Core of a slip clutch that lets a gear turn on its shaft when a robot's climbing arm is struck. 40 a year. Datum: inner ring of the wall's bearing, 12.5 mm outside; distances run inward from it.
- Wall: the lip of the bearing's seat, 28 mm outside with a 19 mm hole, reaches 1.5 mm inward; the turning hub must clear it.
- Shaft: 8 mm, with a shoulder at 19.5 mm; the hub is clamped between bearing and shoulder. Key 2x2x16, 0.8 mm proud of the shaft.
- Gear: 16 mm bore, 6 mm wide, from 5.5 to 11.5 mm; must turn freely on the hub when slipping.
- A friction washer, 30x16.2x1, on each side of the gear.
- Pressure plate, 2 mm, which must turn with the hub: hole 14.4 mm round with flats 12.2 mm apart.
- Disc spring, 14.2 mm bore, 1.4 mm high under load.
- Nut M14x1, 3 mm high.
- Clamp force 600 N; slip torque 4.2 N m.

Every clutch part slides on from one end, so the hub is a stepped barrel turned from free-cutting steel, with barrel, friction face, thread and bore in one chucking. That keeps the friction face square to the bore.

A 12 mm nose, 2 mm long, touches only the bearing's inner ring and keeps the flange 0.5 mm off the seat's lip. Next comes a 30 mm flange, 2.5 mm thick, as wide as the friction washer. The gear's seat is 15.96 mm, so the gear can slip round it. Beyond 12 mm the barrel drops to 14 mm, with flats milled 12 mm apart to turn the pressure plate, and the M14x1 thread for the nut.

At 4.2 N m the key's side sees 4.2 N m / 4 mm = 1,050 N over 0.8 x 14 mm, or 94 MPa, which steel carries and plastic would not. The keyway is broached under the barrel's round side, where about 1.4 mm remains under the thread; under a flat only 1 mm would.

CAD program (build123d, mm):

```python
"""Clutch hub."""

from build123d import *

SLIP = 0.02
LEAD_IN = 0.5
B608 = (8, 22, 7, 12.5)
SPACER_D = 12
CLUTCH_D = 30
CLUTCH_NOSE = 2
CLUTCH_FLANGE = 2.5
GEAR_BORE = 16
BARREL_D = 14
BARREL_FLATS = 12
LINING = 1
GEAR_W = 6
LINING_Z = CLUTCH_NOSE + CLUTCH_FLANGE  # from the wall's bearing inward
GEAR_Z = LINING_Z + LINING
PLATE_Z = GEAR_Z + GEAR_W + LINING
CLUTCH_L = 19.5
FLATS_Z = PLATE_Z - LINING / 2
KEY_W = 2
KEY_HUB_DEPTH = 1
MAX = (Align.CENTER, Align.CENTER, Align.MAX)


def outline(points, plane=Plane.XY):
    with BuildSketch(plane) as sketch:
        with BuildLine():
            Polyline(*points, close=True)
        make_face()
    return sketch.sketch


def spin(points, mode=Mode.ADD):
    """Revolves an outline of (radius, z) about Z."""
    revolve(outline(points, Plane.XZ), Axis.Z, mode=mode)


def block(xs, ys, zs, mode=Mode.ADD):
    with Locations([tuple(sum(span) / 2 for span in (xs, ys, zs))]):
        Box(*(abs(b - a) for a, b in (xs, ys, zs)), mode=mode)


def bore(d, depth, mouth=LEAD_IN):
    """A hole that goes down from each active location, with a chamfer or countersink at its mouth."""
    Cylinder(d / 2, depth, align=MAX, mode=Mode.SUBTRACT)
    Cone(d / 2, d / 2 + mouth, mouth, align=MAX, mode=Mode.SUBTRACT)


def downward(x, y, z):
    return Pos(x, y, z) * Rot(180, 0, 0)


def stepped(steps, start=0, ease=0.3):
    """The outline (radius, z) of a round piece of (diameter, length) steps, with its outer corners chamfered."""
    points, z, radii = [(0, start)], start, [0, *(d / 2 for d, _ in steps), 0]
    for before, r, after, (_, length) in zip(radii, radii[1:], radii[2:], steps):
        points += [(r - ease, z), (r, z + ease)] if before < r else [(r, z)]
        z += length
        points += [(r, z - ease), (r - ease, z)] if after < r else [(r, z)]
    return points + [(0, z)]


CLUTCH_OUTLINE = stepped([(SPACER_D, CLUTCH_NOSE), (CLUTCH_D, CLUTCH_FLANGE), (GEAR_BORE - 2 * SLIP, FLATS_Z - LINING_Z), (BARREL_D, CLUTCH_L - FLATS_Z)])

# keyed to the shaft, and clamped between its shoulder and the wall's bearing; the flats turn the pressure plate
with BuildPart() as hub:
    spin(CLUTCH_OUTLINE)
    with Locations(Pos(0, 0, CLUTCH_L), downward(0, 0, 0)):
        bore(B608[0], CLUTCH_L, 0.3)
    block((0, B608[0] / 2 + KEY_HUB_DEPTH), (-KEY_W / 2, KEY_W / 2), (0, CLUTCH_L), Mode.SUBTRACT)
    for side in (-1, 1):
        block((-BARREL_D / 2, BARREL_D / 2), (side * BARREL_FLATS / 2, side * BARREL_D), (FLATS_Z, CLUTCH_L), Mode.SUBTRACT)

result = hub.part
```
